This body carries three soft gripper fingers and feeds them air from one port. Heights are from its underside, y from the finger axes toward the work.

- Finger roots at 40 mm pitch: D-shaped, 20 x 20.2, flat at y 9.4, 18 wide above 2.8, 9.5 high, mouth 12.4 wide. A 1 mm ring seals at 5.2, round a neck 15.2 wide.
- In each mouth, the 7.6 stem of a steel root insert ends at 8.5. The insert's flange, 14 across flats, catches under the mouth's lip, with its top at 3. The stem's foot (3 to 5.5, 9.4 across, six flutes of radius 3 on a 13.7 circle) must not turn under 0.73 N m.
- Screw onto each stem: shoulder 4 x 10, head 7 x 3, O-ring 4 x 1.
- Flat top, M5 heat-set inserts at 40 mm pitch: hole 6.4, length 9.5.
- Port on the side away from the work: similar insert 5.8 long, head 8, fitting 10 across.
- Air: -0.3 to +1.0 bar.
- Wet wiping near food.
- 300 a year.

Each root needs support inside and outside, so a beaded spigot stands in every socket. Together they squeeze ring and rubber by 0.5 of 2.4 mm. Milling that undercut, and plugging a drilled gallery, costs too much work, and 300 a year don't pay for a mould. I laser-sinter the body in PA12.

A 4 mm gallery joins the chambers above the stems and ends in them, so powder leaves through the sockets. The spigots' bores have lobed seats with 0.2 mm of play for the stems' feet.

Stem and shoulder put the screw head's seat at 18.5. A 5.5 mm gland below it squeezes the O-ring by a quarter. The top at 24.5 sinks the heads by 3 mm.

The mounting inserts sit at y 9.7, with 2.5 mm of wall to the screw wells and bulges outside that keep 2.3. Webs without pockets, and rounded edges, wipe clean. Seats, glands and insert holes are machined after printing, and a food-safe coat follows.

CAD program (build123d, mm):

```python
"""Manifold. Three D-shaped bosses and two webs with a flat top; its origin is under the middle boss.

SEAT, TOP, FINGER_L and the constants that end in _TOP, _Z or _FLOOR are heights from the fingertips, 67.5 below that origin.
"""

from build123d import *

PITCH = 40
ROW = (-PITCH, 0, PITCH)
SEAT = 67.5  # underside of the manifold
TOP = 92  # mounting face
FINGER_L, FINGER_W, FINGER_D = 77, 20, 22
FACE = 9.4  # y of the gripping face
FACE_R = 1.2  # its long edges
BAR_OUT = 1.8
ROOT_TOP = 69.5
ROOT = (ROOT_TOP, FINGER_D - BAR_OUT, 0.85, 0.56, 0)
FOOT, FOOT_TOP = (0.7, 0.8), 70.3
STEP, STEP_TOP = (1, 0.5), 71.8
NECK, NECK_TOP = (2.4, 4.4), 73.3  # floor of the ring's groove
RIM = (2.5, 4.3)
MOUTH = (3.8, 3.4)
RING_CORD, RING_Z = 1, 72.7
THROAT = (MOUTH[0], 5.5)  # the mouth turns nearly round at the lip, so that the flange bears all round
STEM_D, STEM_TOP = 7.6, 76
KEY_LOBES, KEY_D, KEY_CORE_D, KEY_H, FLUTE_R = 6, 9.4, 7.7, 2.5, 3
FLUTE_PCD, FLUTE_START = KEY_CORE_D + 2 * FLUTE_R, 180 / KEY_LOBES
FLANGE_TOP = 70.5
HEIGHT = TOP - SEAT
BOSS_R, BOSS_Y, BACK, BACK_R = 12.5, -0.2, 12.3, 2.5
WEB_Y, WEB_RISE, WEB_EDGE_R, WEB_BLEND = -9.2, 4, 2, 2.2
EDGE_R = 0.9
BULGE_R, BULGE_BLEND = 5.5, 2
BULGE_H = 14
MOUNT_Y = 9.7
PORT_Z, SPOT_D, SPOT_Y, SPOT_R = 82.1, 10, -11.4, 0.4
WELL_D, SOFT_R = 8, 0.3  # the wells and the spot faces have soft rims
PLAY, RUBBER_PLAY, LEAD = 0.3, 0.1, 0.3  # printed clearance to metal and to rubber, and lead-in
KEY_PLAY = 0.2  # round the root insert's key
BEAD, BAND, RELIEF, BEAD_H = 0.3, 0.2, 0.4, 1.2
GALLERY_D, GALLERY_Z, CHAMBER_TOP = 4, 80.6, 82.8  # one plain bore, open into a socket at each end of each web
SCREW_HOLE, GLAND_D, GLAND_H = 4.4, 5.5, 1.6  # the reamed gland squeezes the screw's O-ring by a quarter
PILOT_D = 6.4  # the standard hole for an M5 heat-set insert, whose knurl melts into its wall
MOUNT_ROOM, PORT_ROOM = 1, 0.8  # room for the melt beyond the inserts; the port's tapers, to keep the wall to the well
MOUNT_BUSH_L = 9.5
PORT_BUSH_L = 5.8
BUSH_D = 7.1  # over the knurl of the standard M5 heat-set inserts, whose rims stand flush round the mounting screws
FITTING_D = 10
SHOULDER_L = 10
WELL_FLOOR = STEM_TOP + SHOULDER_L  # stem and shoulder are the spacer that keeps the screw's load off the plastic
UP = (Align.CENTER, Align.CENTER, Align.MIN)
DOWN = (Align.CENTER, Align.CENTER, Align.MAX)
QUARTER = 0.55  # a cubic curve with this handle is a quarter circle


def section(z, depth, flank, front, droop, half=FINGER_W / 2, rear=FACE, corner=FACE_R):
    """Control points of the finger's D section: flat gripping face, two corners, two flanks that meet at the front."""
    start, nose, bend = rear - corner, FACE - depth, corner * (1 - QUARTER)
    right = [(0, nose), (front * half, nose), (half, start + flank * (nose - start)), (half, start),
             (half, rear - bend), (half - bend, rear), (half - corner, rear)]
    left = [(-x, y) for x, y in reversed(right)]
    spans = [right[:4], right[3:], [right[-1], left[0]], left[:4], left[3:]]
    return [[Vector(x, y, z - droop * (FACE - y)) for x, y in span] for span in spans]


def outline(spans):
    return Face(Wire([Edge.make_bezier(*span) for span in spans]))


def dee(z, inset, corner):
    """The collar's outline at height z: round toward the bellows, flat toward the gripping face."""
    radius = FINGER_W / 2 - inset
    with BuildSketch(Plane.XY.offset(z), mode=Mode.PRIVATE) as sketch:
        Circle(radius)
        Rectangle(2 * radius, FACE - inset, align=(Align.CENTER, Align.MIN))
        split(bisect_by=Plane.XZ.offset(inset - FACE))
        fillet(sketch.vertices().group_by(Axis.Y)[-1], corner)
    return sketch.sketch


def grown(shape, by):
    return shape[0] - by, shape[1] + by


def key_seat():
    """The room for the root insert's key in the spigot's bore, with a lead-in on each rib."""
    rib, depth = FLUTE_R - KEY_PLAY, KEY_H + PLAY
    with BuildPart() as seat:
        Cylinder(KEY_D / 2 + KEY_PLAY, depth, align=UP)
        with BuildPart(mode=Mode.SUBTRACT) as ribs:
            with PolarLocations(FLUTE_PCD / 2, KEY_LOBES, start_angle=FLUTE_START):
                Cylinder(rib, depth, align=UP)
            chamfer(ribs.edges().group_by(Axis.Z)[0], LEAD)
    return seat.part


def socket():
    """The room for one finger's root, in the manifold's heights; the beaded spigot that backs the collar stays standing."""
    band, band_from, band_to = grown(NECK, RING_CORD - BAND), STEP_TOP + LEAD, NECK_TOP + PLAY
    tip, spigot, bead = grown(THROAT, -RELIEF), grown(MOUTH, -RELIEF), grown(MOUTH, BEAD)
    bead_from, bead_to = RING_Z - BEAD_H / 2, RING_Z + BEAD_H / 2
    step = grown(STEP, RUBBER_PLAY)

    def root(z, play):
        return outline(section(z, ROOT[1] + play, *ROOT[2:], FINGER_W / 2 + play, FACE + play, FACE_R + play))

    with BuildPart() as room:
        loft([root(SEAT, RUBBER_PLAY + LEAD), root(ROOT_TOP, RUBBER_PLAY)])
        loft([dee(ROOT_TOP, *grown(FOOT, RUBBER_PLAY)), dee(FOOT_TOP, *step)])
        extrude(dee(FOOT_TOP, *step), STEP_TOP - FOOT_TOP)
        loft([dee(STEP_TOP, *grown(band, LEAD)), dee(band_from, *band)])
        extrude(dee(band_from, *band), band_to - band_from)
        loft([dee(band_to, *band), dee(FINGER_L, *grown(RIM, RELIEF + PLAY))])
        loft([dee(FLANGE_TOP, *tip), dee(bead_from, *bead), dee(bead_to, *bead), dee(bead_to + BEAD + RELIEF, *spigot), dee(FINGER_L, *spigot)],
             ruled=True, mode=Mode.SUBTRACT)
        with BuildSketch(Plane.XZ):
            bore, hole, gland, well = STEM_D / 2 + PLAY, SCREW_HOLE / 2, GLAND_D / 2, WELL_D / 2
            Polygon((0, FLANGE_TOP), (bore + LEAD, FLANGE_TOP), (bore, FLANGE_TOP + LEAD), (bore, CHAMBER_TOP), (hole, CHAMBER_TOP),
                    (hole, WELL_FLOOR - GLAND_H - gland + hole), (gland, WELL_FLOOR - GLAND_H), (gland, WELL_FLOOR - LEAD), (gland + LEAD, WELL_FLOOR),
                    (well, WELL_FLOOR), (well, TOP), (0, TOP), align=None)
        revolve(axis=Axis.Z)
        add(key_seat().translate((0, 0, FLANGE_TOP)))
    return room.part.translate((0, 0, -SEAT))


spare, port_z = 2 * WEB_BLEND, PORT_Z - SEAT
with BuildPart() as manifold:
    # Bosses and webs, blended while they are too high and too deep, then cut to size
    with BuildSketch():
        with Locations([(x, BOSS_Y) for x in ROW]):
            Circle(BOSS_R)
            Rectangle(2 * BOSS_R, BACK + spare, align=(Align.CENTER, Align.MIN))
    extrude(amount=HEIGHT + spare)
    with BuildSketch(Plane.YZ):
        with Locations((WEB_Y, WEB_RISE)):
            RectangleRounded(PITCH, PITCH, WEB_EDGE_R, align=(Align.MIN, Align.MIN))
    extrude(amount=PITCH, both=True)
    Box(3 * PITCH, 2 * BACK + spare, HEIGHT + spare / 2, align=UP, mode=Mode.INTERSECT)
    fillet(manifold.edges().filter_by(lambda edge: edge.is_interior), WEB_BLEND)
    with BuildSketch():
        with Locations((0, BACK)):
            RectangleRounded(2 * (PITCH + BOSS_R), PITCH, BACK_R, align=(Align.CENTER, Align.MAX))
    extrude(amount=HEIGHT + spare, mode=Mode.INTERSECT)
    # Bulges on the rear face, round the mounting inserts
    with Locations([(x, MOUNT_Y, HEIGHT - BULGE_H + BULGE_R) for x in ROW]):
        Cylinder(BULGE_R, BULGE_H, align=UP, rotation=(0, 0, -90))
        Sphere(BULGE_R, arc_size2=0, align=None, rotation=(0, 0, -90))
    rear = manifold.faces().filter_by(Plane.XZ).sort_by(SortBy.AREA)[-1]
    fillet([edge for edge in rear.edges() if min(abs(edge.center().X - x) for x in ROW) < BULGE_R and 0 < round(edge.center().Z) < HEIGHT], BULGE_BLEND)
    split(bisect_by=Plane.XY.offset(HEIGHT), keep=Keep.BOTTOM)
    # Soft edges round the top, the undersides of the bosses and the rear of the arches
    fillet(manifold.faces().sort_by(Axis.Z)[-1].edges(), EDGE_R)
    low = manifold.edges().filter_by_position(Axis.Z, -PLAY, WEB_RISE + PLAY)
    fillet([edge for edge in low if edge.center().Z < PLAY or edge.center().Y > BACK - PLAY], EDGE_R)
    # Spot faces of the two unopened ports
    with BuildPart(Plane.XZ.offset(-SPOT_Y), mode=Mode.SUBTRACT) as spots:
        with Locations((-PITCH, port_z), (PITCH, port_z)):
            Cylinder(SPOT_D / 2, BOSS_R, align=UP)
        fillet(spots.edges().group_by(Axis.Y)[-1], SPOT_R)
    fillet([edge for edge in manifold.edges(Select.LAST) if edge.geom_type == GeomType.BSPLINE], SOFT_R)
    # Sockets, air passages, and seats of the inserts
    with Locations([(x, 0, 0) for x in ROW]):
        add(socket(), mode=Mode.SUBTRACT)
    fillet([rim.edge() for rim in manifold.faces().sort_by(Axis.Z)[-1].inner_wires()], SOFT_R)
    with Locations((0, 0, GALLERY_Z - SEAT)):
        Cylinder(GALLERY_D / 2, 2 * PITCH, rotation=(0, 90, 0), mode=Mode.SUBTRACT)
        Cylinder(GALLERY_D / 2, -SPOT_Y - PORT_BUSH_L, align=UP, rotation=(90, 0, 0), mode=Mode.SUBTRACT)
    with Locations(Plane.XZ.offset(-SPOT_Y) * Pos(0, port_z)):
        Cylinder(FITTING_D / 2 + PLAY, BOSS_R, align=UP, mode=Mode.SUBTRACT)
        CounterSinkHole(PILOT_D / 2, BUSH_D / 2, PORT_BUSH_L, 90)
        with Locations((0, 0, -PORT_BUSH_L)):
            Cone(PILOT_D / 2 - PORT_ROOM, PILOT_D / 2, PORT_ROOM, align=DOWN, mode=Mode.SUBTRACT)
    with Locations([(x, MOUNT_Y, HEIGHT) for x in ROW]):
        CounterSinkHole(PILOT_D / 2, BUSH_D / 2, MOUNT_BUSH_L + MOUNT_ROOM, 90)

result = manifold.part
```
